A fork that carries a small tilting camera head on a panning servo, outdoors; one per year. Datum: pan axis, z 0 at the underside of the servo's cross horn, x along the tilt axis.

The cross horn is 1.5 mm thick, with a 7 mm hub, arms reaching 16 mm along x and 6.5 mm along y, ends 4 mm wide. It has a centre screw and two small screws at x ±10.5.

The tilt axis is at z 20.2. Within 10 mm of it the head fills x -15 to 17.3, and it sweeps 13.0 mm below. On the -x side its own servo drives through a second horn, 1.5 mm thick, with a 7 mm hub and a centre screw put in from outside, inner face at x -17.8, one arm reaching 13 mm down. On the +x side a 3 mm plain pin sticks out to x 21.7; it is screwed into the head from outside, through the fork, once the head is in place.

The head weighs 0.05 kg. Either servo can stall at 0.16 N m.

The head's sweep leaves 7.2 mm above the datum, so the base is 6.6 mm thick and clears it by 0.6 mm. Two cheeks rise from it, 35.6 mm apart inside and 45 mm over all, which makes each 4.7 mm thick.

Both horns lie in recesses of their own shape with 0.2 mm play. The cross horn's two small screws take the pan torque, 0.16 / 0.021 = 7.6 N each at stall, with the recess's flanks behind them. The tilt torque goes through the arm's flanks. The tilt horn's recess is open at the top of the cheek, so the horn can slide down into place with the head.

The other cheek has a plain 3.2 mm hole for the pin. With so light a head it needs no separate bush.

I print it in PETG, which is tougher than PLA in thin cheeks, standing on its base with support only in the cross horn's recess. The pin's hole is drilled round afterwards.

The model, in build123d:

```python
"""Pan yoke."""

from build123d import *

TYRE_D = 130
AXLE_Z = TYRE_D / 2
HOUSING_HALF = 26
HOUSING_DROP = 3
HOUSING_Z = AXLE_Z - HOUSING_DROP
CHASSIS_TOP = HOUSING_Z + HOUSING_HALF
SMALL_CLEAR = 2.4
SMALL_PILOT = 1.75
BOX_H = 99
BOX_TOP = CHASSIS_TOP + BOX_H
LID_T = 2
LID_TOP = BOX_TOP + LID_T
TOWER_H = 133
TOWER_TOP = LID_TOP + TOWER_H
CAP_H = 46
CAP_TOP = TOWER_TOP + CAP_H
HORN_D = 7
HORN_TOP = 15.3
HORN_T = 1.5
PAN_ARMS = ((0, 14), (90, 4.5), (180, 14), (270, 4.5))
PAN_HOLE = 10.5
TILT_ARM = 11
HORN_PLAY = 0.2
TILT_Z = 402
YOKE_Z = CAP_TOP + HORN_TOP - HORN_T
YOKE_W, YOKE_D, YOKE_BASE, CHEEK_R, YOKE_SEAT = 45, 16, 6.6, 7, 2
YOKE_H, TILT_SERVO_X = TILT_Z - YOKE_Z, -4
PIVOT_BEARING = 3.2
YOKE_GAP = HORN_TOP - HORN_T - TILT_SERVO_X


def both(size, middle=0):
    return middle - size / 2, middle + size / 2


def frame(at, normal, x_dir=None):
    return Location(Plane(origin=at, z_dir=normal, x_dir=x_dir))


DOWN = (0, 0, -1)
LOW = (Align.CENTER, Align.CENTER, Align.MIN)
CUT = Mode.SUBTRACT


def block(xs, ys, zs, mode=Mode.ADD):
    with Locations((min(xs), min(ys), min(zs))):
        Box(abs(xs[1] - xs[0]), abs(ys[1] - ys[0]), abs(zs[1] - zs[0]), align=Align.MIN, mode=mode)


def rods(d, zs, places=((0, 0),), mode=Mode.ADD):
    with Locations(*[(x, y, min(zs)) for x, y in places]):
        Cylinder(d / 2, abs(zs[1] - zs[0]), align=LOW, mode=mode)


def horn_outline(arms, play=0):
    """Hub and tapered arms (angle, length) of a servo horn."""
    hub, tip = HORN_D / 2 + play, 2 + play
    with BuildSketch() as outline:
        Circle(hub)
        for angle, length in arms:
            with Locations(Rot(0, 0, angle)):
                Polygon((0, -tip - 1), (length, -tip), (length, tip), (0, tip + 1), align=None)
                with Locations((length, 0)):
                    Circle(tip)
    return outline.sketch


seat, pan_holes = HORN_T + YOKE_SEAT, [(s * PAN_HOLE, 0) for s in (-1, 1)]
with BuildPart() as yoke:
    with BuildSketch(Plane.YZ):
        Polygon((-YOKE_D / 2, 0), (YOKE_D / 2, 0), (YOKE_D / 2, YOKE_BASE), (CHEEK_R, YOKE_H), (-CHEEK_R, YOKE_H), (-YOKE_D / 2, YOKE_BASE), align=None)
        with Locations((0, YOKE_H)):
            Circle(CHEEK_R)
    extrude(amount=YOKE_W / 2, both=True)
    fillet([edge for face in yoke.faces().filter_by(Axis.X) for edge in face.edges() if edge.center().Z > 0], 1)
    block(both(2 * YOKE_GAP), both(2 * YOKE_D), (YOKE_BASE, 2 * YOKE_H), CUT)
    with Locations(frame((0, 0, YOKE_H), (1, 0, 0))):
        rods(PIVOT_BEARING, (0, YOKE_W), mode=CUT)
    # the pan horn lies under the base, the tilt horn slides down into the cheek
    extrude(horn_outline(PAN_ARMS, HORN_PLAY), HORN_T, mode=CUT)
    rods(SMALL_PILOT, (0, YOKE_BASE), pan_holes, CUT)
    rods(SMALL_CLEAR, (0, YOKE_BASE), mode=CUT)
    rods(4.8, (seat, YOKE_BASE), mode=CUT)
    cheek = Plane(origin=(-YOKE_GAP, 0, YOKE_H), z_dir=(-1, 0, 0), x_dir=DOWN)
    with BuildSketch(cheek):
        add(horn_outline([(0, TILT_ARM)], HORN_PLAY))
        Rectangle(CHEEK_R, HORN_D + 2 * HORN_PLAY, align=(Align.MAX, Align.CENTER))
    extrude(amount=HORN_T, mode=CUT)
    with Locations(cheek):
        rods(SMALL_CLEAR, (0, YOKE_W), mode=CUT)
        rods(4.8, (seat, YOKE_W), mode=CUT)

result = yoke.part
```
